A conductor is needed between the load terminal and the overload sensor in each pole of a three-pole breaker. It carries 40 A continuously, at under 2 A/mm² outside the terminal, and also holds the sensor's foot.

Measure x inward from the terminal screw and z forward from the base's shelf, in mm.

- Terminal: M4 screw at x 0; collar 14 long, opening 11.6 wide.
- M3 screw from behind: x 14.4.
- Fibre barrier, 1.5 thick, standing on the conductor: x 9.9.
- Sensor: a bimetal 11 wide, upright along z. Its back lies in the plane x 24.7, and its foot starts at z −9.

The shelf ends at x 20, and the floor beyond is at z −10. The passage is 15.3 wide.

The sensor trips the breaker with 0.4 mm of travel 40.5 mm above its foot, so the foot must not shift or tilt. Its heater runs at 110 °C. Yearly need: 300,000.

Two jobs meet here: a low-loss path and a steady foot for the bimetal. A copper strip 14 × 2.5 mm with a single bend does both. It is stamped in a progressive die and silver plated, which keeps the clamped joint's resistance low.

The narrowest section outside the terminal is at the 4.2 mm hole for the fixing's clinch nut: 40/((14 − 4.2) × 2.5) = 1.6 A/mm². The fixing lies about 10 mm from the bimetal, so little strip is left to flex between them.

Past the shelf the strip turns down through 90°, with an inside radius of 2 mm. Below the bend, the leg offers a flat 7 mm high, on which the bimetal's 11 mm width is silver brazed. The leg stops 1 mm above the floor, so the shelf alone sets its height.

At the terminal the strip narrows to a tongue of 10.8 × 14 mm. The collar slides over it and cannot pass the wider part.

CAD program (FreeCAD, mm):

```python
"""Load strap. Here x starts at the breaker's load end and z at its panel: the terminal screw is at x 9.6, the shelf at z 20."""

import math

import FreeCAD as App
import Part
from FreeCAD import Vector

HEIGHT = 152.4
JOINT = 56.5
SHELF = 20
STRAP_T, STRAP_W, STRAP_R, TONGUE_W, TONGUE_L = 2.5, 14, 2, 10.8, 14
TERMINAL_X = 9.6
COLLAR_L = 14
TONGUE_X = TERMINAL_X - COLLAR_L / 2
CLINCH_D = 4.2
LOAD_SCREW_X = 24
BIMETAL_X = 34.3
BIMETAL_FOOT = 11


def outline(corners):
    """A face from (x, y) or (x, y, radius) corners."""
    points = [Vector(c[0], c[1], 0) for c in corners]
    bends = []
    for i, corner in enumerate(corners):
        p = points[i]
        if len(corner) == 2:
            bends.append((p, None, p))
            continue
        radius = corner[2]
        back = (points[i - 1] - p).normalize()
        ahead = (points[(i + 1) % len(points)] - p).normalize()
        half_angle = back.getAngle(ahead) / 2
        setback = radius / math.tan(half_angle)
        middle = p + (back + ahead).normalize() * (radius / math.sin(half_angle) - radius)
        bends.append((p + back * setback, middle, p + ahead * setback))
    edges = []
    for (start, middle, end), following in zip(bends, bends[1:] + bends[:1]):
        if middle is not None:
            edges.append(Part.Arc(start, middle, end).toShape())
        edges.append(Part.LineSegment(end, following[0]).toShape())
    return Part.Face(Part.Wire(edges))


def both_sides(half):
    return half + [(x, -y, *r) for x, y, *r in reversed(half)]


def across(corners, width, y=0):
    """Extrudes a side view (x, z) to a width centred on y."""
    face = outline(corners)
    face.Placement = App.Placement(Vector(0, y - width / 2, 0), App.Rotation(Vector(1, 0, 0), 90))
    return face.extrude(Vector(0, width, 0))


TONGUE = [(TONGUE_X, TONGUE_W / 2, 1.5), (TONGUE_X + TONGUE_L, TONGUE_W / 2, 1.3), (TONGUE_X + TONGUE_L + 2, STRAP_W / 2, 1.3)]

t, r = STRAP_T, STRAP_R
strap = across([(TONGUE_X, SHELF), (BIMETAL_X - t, SHELF, r), (BIMETAL_X - t, BIMETAL_FOOT), (BIMETAL_X, BIMETAL_FOOT),
                (BIMETAL_X, SHELF + t, r + t), (TONGUE_X, SHELF + t)], STRAP_W)
strap = strap.common(outline(both_sides(TONGUE + [(HEIGHT, STRAP_W / 2)])).extrude(Vector(0, 0, JOINT)))
for x, d in ((LOAD_SCREW_X, CLINCH_D), (TERMINAL_X, 4.5)):
    strap = strap.cut(Part.makeCylinder(d / 2, t + 2, Vector(x, 0, SHELF - 1)))

result = strap.removeSplitter()
Part.show(result)
```
